A guest meets this piece first: the curved door of a delivery robot's bay. It turns 90° about the tower's axis. Radii are from that axis, heights from the carrier plate it stands on.

- Carrier: M3 threads at radius 189, ±12° and ±35° from the door's middle. At ±28° two rollers stand 1 mm above it, out to radius 182.5.
- Top arm: upper face at height 293, out to radius 91.5; M3 threads at radius 84, 0° and ±20°.
- Outside: side covers at radius 201; the cap's underside runs from radius 92, height 298, straight to a corner at radius 199, height 277, rounded 30 mm.
- Inside: the sill's lip at radius 191, from height 15 to 22; a wall reaching height 291 at radius 92 and 271 at radius 192, that corner rounded 23 mm.
- Opening: ±42° at the sill, ±48° under the cap.

People lean on it with 100 N and suitcases hit it. It should look dark and glossy. 3,000 a year.

Suitcases rule out acrylic, which cracks, so the leaf is tinted polycarbonate. A polished mould gives the gloss without paint.

The room between cap and inner wall is about 7 mm. A 3 mm wall leaves 2 mm on each side, and because the leaf is a turned surface about its own axis, that play stays the same through the whole 90 degrees. The outside stands at radius 197, 4 mm inside the side covers, and rounds over at the top with a 28 mm radius. This curved shoulder also stiffens the upper half against a push.

It spans ±49 degrees, so it still laps the opening slightly under the cap, where that is widest. At the foot a flange turns in to radius 183.5 and sits on the carrier with four M3 screws. The top runs in to radius 77, over the arm, for three more. The inside corner at the foot has a 1.5 mm radius, since polycarbonate cracks from sharp ones.

CAD program (build123d, mm):

```python
"""Door leaf, drawn where it stands in the robot: z = 0 is the floor, 608 under the carrier plate's top, and the shut door looks toward -y."""

import math
from build123d import *

UP = (Align.CENTER, Align.CENTER, Align.MIN)
FAR, HIGH = 300, 1000  # beyond and above every cover
CLEAR = {3: 3.4, 4: 4.5, 5: 5.5, 6: 6.6}  # ISO 273 clearance holes
WALL = 3
DRAFT = 1
COVE = WALL / 2
SILL_Z = 630
DOOR_R = 197
DOOR_HALF = 49
DOOR_FOOT_Z, DOOR_SHOULDER_Z, DOOR_ROUND, DOOR_TOP = 608, 883, 28, (92, 904)
DOOR_FLANGE_R, DOOR_LAND_R = 183.5, 77
DOOR_FOOT_SCREWS, DOOR_TOP_SCREWS = (189, (-35, -12, 12, 35)), (84, (-20, 0, 20))  # radius, bearings


def polar(radius, bearing):
    return radius * math.sin(math.radians(bearing)), -radius * math.cos(math.radians(bearing))


def lean(height, angle=DRAFT):
    return height * math.tan(math.radians(angle))


def level(z):
    return Plane.XY.offset(z)


def door_outline(grown=0):
    """Half a section through the room that the door leaf turns in."""
    top_r, top_z = DOOR_TOP
    with BuildSketch(Plane.XZ) as outline:
        Polygon((0, DOOR_FOOT_Z - grown - lean(DOOR_FLANGE_R)), (DOOR_R + grown, DOOR_FOOT_Z - grown + lean(DOOR_R + grown - DOOR_FLANGE_R)),
                (DOOR_R + grown, DOOR_SHOULDER_Z + 0.8 * grown), (top_r, top_z + grown), (0, top_z + grown + lean(top_r)), align=None)
        fillet(outline.vertices().group_by(Axis.X)[-1].sort_by(Axis.Y)[-1], DOOR_ROUND + grown)
    return outline.sketch


def sector(inner, outer, start, end, z=0):
    """Part of a ring between two bearings."""
    with BuildSketch(level(z)) as arc:
        with BuildLine():
            out = ThreePointArc(*[polar(outer, a) for a in (start, (start + end) / 2, end)])
            back = ThreePointArc(*[polar(inner, a) for a in (end, (start + end) / 2, start)])
            Line(out @ 1, back @ 0)
            Line(back @ 1, out @ 0)
        make_face()
    return arc.sketch


def ring_of(screws):
    radius, bearings = screws
    return [polar(radius, a) for a in bearings]


with BuildPart() as leaf:
    revolve(door_outline(), Axis.Z)
    revolve(door_outline(-WALL), Axis.Z, mode=Mode.SUBTRACT)
    extrude(sector(DOOR_LAND_R, FAR, -DOOR_HALF, DOOR_HALF), amount=HIGH, dir=(0, 0, 1), mode=Mode.INTERSECT)
    Cylinder(DOOR_FLANGE_R, SILL_Z, align=UP, mode=Mode.SUBTRACT)
    fillet(leaf.edges().sort_by_distance((0, WALL - DOOR_R, DOOR_FOOT_Z + WALL))[0], COVE)
    with Locations(*[(x, y, DOOR_FOOT_Z) for x, y in ring_of(DOOR_FOOT_SCREWS)], *[(x, y, DOOR_TOP[1]) for x, y in ring_of(DOOR_TOP_SCREWS)]):
        Cylinder(CLEAR[3] / 2, 3 * WALL, mode=Mode.SUBTRACT)

result = leaf.part
```
